- The fixed part of a drone's rotor motor: it holds bearings and stator, and ties them to the arm. Datum: the arm's seat, z up the shaft.
- Arm: round seat 25.2 across, plate 1.6 thick; three M2 x 5 screws from below at radius 7.5, at 0 and ±90 degrees; a 10 mm hole in the middle.
- Bearings: two, 3 x 8 x 4, flange 9.5 x 0.9, one at each end of the shaft's support.
- Stator: bore 10.4, outside 20.8, stack from z 5.8 to 13.8; its coils hang 1.3 below the stack.
- Rotor bell: outside 25.4, bore 23.6, open edge at z 3.5, roof at z 15.6. It must turn free.
- Three leads of 1.1 mm go down into the arm at radius 8.4, opposite the first screw. They pass this part in a silicone grommet, 3.1 by 5.3 mm, pressed in from above; its lip, 3.7 by 5.9, rests at z 1.4.
- Loads: 5 N thrust, 0.085 N m. Stator heat leaves through this part.
- Four per aircraft: 600,000 a year.

Heat and bearing fit call for metal, and 600,000 a year calls for a die. A380 fills thin walls and carries the stator's heat to the outside.

A central tube rises to z 14.2. Its outside is just under the stator's 10.4 mm bore, for bonding, with a shoulder at z 5.8 that sets the height. Both bearings sit in one straight bore of 7.99 mm, finished in a single pass after casting, so they line up and press in by 0.01 mm. Their flanges stop on the two ends, which have 0.3 mm lead-ins. The tube wall stays 1.1 mm.

The disc is only 1.4 mm thick, stiffened by a rim 2.9 high that ends 0.6 below the bell. Three bosses rise to z 3.9, still 0.6 under the coils, and give the screws 3.4 mm of thread. Torque loads each with only 0.085 / (3 x 0.0075) = 4 N. A slot of 3 by 5.2 mm lets the leads out and squeezes their grommet by 0.1 mm, which keeps them off the cast edge.

The model, in OpenSCAD:

```openscad
// Motor base.

$fn = 96;

PRESS = 0.01;
LEAD_IN = 0.3;
POD_D = 25.2;
MOTOR_SCREW_R = 7.5;
MOTOR_TUBE = 14.2;
STATOR_Z = 5.8;
STATOR = [20.8, 10.4, 8];
ROTOR_BEARING = [3, 8, 4, 9.5, 0.9];

function unit(v) = v / norm(v);

// The arc of radius r that rounds corner p between its neighbours a and b.
function arc(a, p, b, r, steps = 16) =
    let (
        back = unit(a - p),
        on = unit(b - p),
        half = acos(back * on) / 2,
        centre = p + unit(back + on) * r / sin(half),
        first = p + back * r / tan(half) - centre,
        last = p + on * r / tan(half) - centre
    )
    [for (i = [0 : steps]) centre + r * unit(first + (last - first) * i / steps)];

module oblong(x0, x1, y0, y1, r) {
    translate([x0 + r, y0 + r])
        offset(r = r)
            square([x1 - x0 - 2 * r, y1 - y0 - 2 * r]);
}

// A cylinder of diameter d at z0, drawn to z1 and leaning in by the draft.
module peg(d, z0, z1, draft = 0) {
    translate([0, 0, z0])
        cylinder(h = z1 - z0, r1 = d / 2, r2 = d / 2 - (z1 - z0) * tan(draft));
}

// A bore from z0 to z1, with a lead-in at each end.
module chamfered_bore(d, z0, z1) {
    r = d / 2;
    rotate_extrude()
        polygon([
            [0, z0 - 0.1],
            [r + LEAD_IN + 0.1, z0 - 0.1],
            [r, z0 + LEAD_IN],
            [r, z1 - LEAD_IN],
            [r + LEAD_IN + 0.1, z1 + 0.1],
            [0, z1 + 0.1]
        ]);
}

module at_motor_screws() {
    for (angle = [0, 90, -90])
        rotate([0, 0, angle])
            translate([MOTOR_SCREW_R, 0, 0])
                children();
}

module body() {
    // the groove between the rim and the stator seat
    rim = [POD_D / 2 - 1.3, 2.9];
    groove_out = [POD_D / 2 - 1.45, 1.4];
    groove_in = [6.1, 1.4];
    seat = [5.9, STATOR_Z];

    rotate_extrude()
        polygon(concat(
            [[0, 0], [POD_D / 2, 0], [POD_D / 2 - 0.1, 2.9], rim],
            arc(rim, groove_out, groove_in, 0.5),
            arc(groove_out, groove_in, seat, 0.5),
            [
                seat,
                [STATOR[1] / 2 - 0.02, STATOR_Z],
                [STATOR[1] / 2 - 0.1, MOTOR_TUBE],
                [0, MOTOR_TUBE]
            ]
        ));
}

module base() {
    difference() {
        union() {
            body();
            at_motor_screws() peg(4.6, 1, 3.9, 3);
        }
        at_motor_screws() peg(2, -1, 5);

        // lead slot
        translate([0, 0, -1])
            linear_extrude(height = 3.5)
                oblong(-10.1, -7.1, -2.6, 2.6, 1.2);

        chamfered_bore(ROTOR_BEARING[1] - PRESS, 0, MOTOR_TUBE);
    }
}

base();
```
